Each corner camera of a robot sits on a round cradle that tilts against a fixed upright. This part is the upright.

Datum: the tilt axis; x outward, y up.

- Cradle: 54 mm across and 14 thick, flat against this part. It has an M6 thread on the axis and an M5 thread 17 mm from it, 60° below the x axis when the camera looks level. Its camera platform reaches across above this part and tilts with it; the flat underside lies 28 mm from the axis.
- Tilt: 0 to 60° down. It is set by hand, locked with a hex key, and must not go past either end.
- Below: a 3 mm corner plate, with screw heads up to 3.3 mm high near the cradle. Two M4 screws come up through it at x = -18 and 4.
- The camera's weight gives about 0.2 N m about the axis, and a 5 g jolt 1 N m.
- No glare into the lens.
- Forty a year.

Locking and stopping can be one feature. An arc slot at 17 mm radius, 5.5 wide, runs from 60 to 120° below the x axis; the M5 screw rides in it, clamps anywhere, and meets its ends at 0 and 60° of tilt. To hold 1 N m at a friction of 0.15, it has to press with 1 / (0.017 x 0.15) = 390 N, which an M5 gives easily.

The upright is milled from 10 mm 6061 plate and anodised black against glare. Its head matches the cradle's 54 mm, so the two faces bear on each other right out to the edge. At a radius of 27 mm it also stays 1 mm clear of the camera platform at every tilt. The axis stands 35 mm above the foot, which leaves 8 mm under the cradle, enough for the screw heads.

Ten millimetres also leaves 3 mm of metal on each side of the M4 threads in the foot. They are 9.5 mm deep, and the drilled end nearer to the slot stops about 3 mm below it. The pivot hole is 6.4 mm.

The part in CadQuery (millimetres):

```python
"""Camera stand."""

import math
import cadquery as cq

PIVOT_H = 35
HEAD_R = 27
STAND_T = 10
STAND_SCREWS = (-18, 4)
TILT_MOST = 60
LOCK_R = 17
LOCK_ANGLE = -60
CLEAR = {3: 3.4, 4: 4.5, 5: 5.5, 6: 6.6, 8: 9}
COARSE = {3: 0.5, 4: 0.7, 5: 0.8, 6: 1, 8: 1.25}


def polar(r, angle):
    """The point at radius r and angle in degrees."""
    a = math.radians(angle)
    return (r * math.cos(a), r * math.sin(a))


def tap(body, face, spots, size, depth):
    """Blind tapped holes into the face, drilled three pitches deeper."""
    return (
        body.copyWorkplane(face)
        .pushPoints(spots)
        .cboreHole(round(size - COARSE[size], 1), size, depth, depth + math.ceil(3 * COARSE[size]))
    )


outline = (
    cq.Workplane("XY")
    .moveTo(-HEAD_R, 0)
    .threePointArc((0, HEAD_R), (HEAD_R, 0))
    .lineTo(HEAD_R, -PIVOT_H)
    .lineTo(-HEAD_R, -PIVOT_H)
    .close()
    .extrude(STAND_T)
    .edges("|Z")
    .edges("<Y")
    .fillet(2)
)

start, middle, end = LOCK_ANGLE - TILT_MOST, LOCK_ANGLE - TILT_MOST / 2, LOCK_ANGLE
inner, outer = LOCK_R - CLEAR[5] / 2, LOCK_R + CLEAR[5] / 2
slot = (
    cq.Workplane("XY")
    .moveTo(*polar(outer, start))
    .threePointArc(polar(outer, middle), polar(outer, end))
    .tangentArcPoint(polar(inner, end), relative=False)
    .threePointArc(polar(inner, middle), polar(inner, start))
    .tangentArcPoint(polar(outer, start), relative=False)
    .close()
    .extrude(STAND_T)
)

part = outline.cut(slot)
part = part.copyWorkplane(cq.Workplane("XY", origin=(0, 0, STAND_T))).hole(6.4, STAND_T)
part = tap(
    part,
    cq.Workplane("XZ", origin=(0, -PIVOT_H, STAND_T / 2)),
    [(x, 0) for x in STAND_SCREWS],
    4,
    9.5,
)

result = part
```
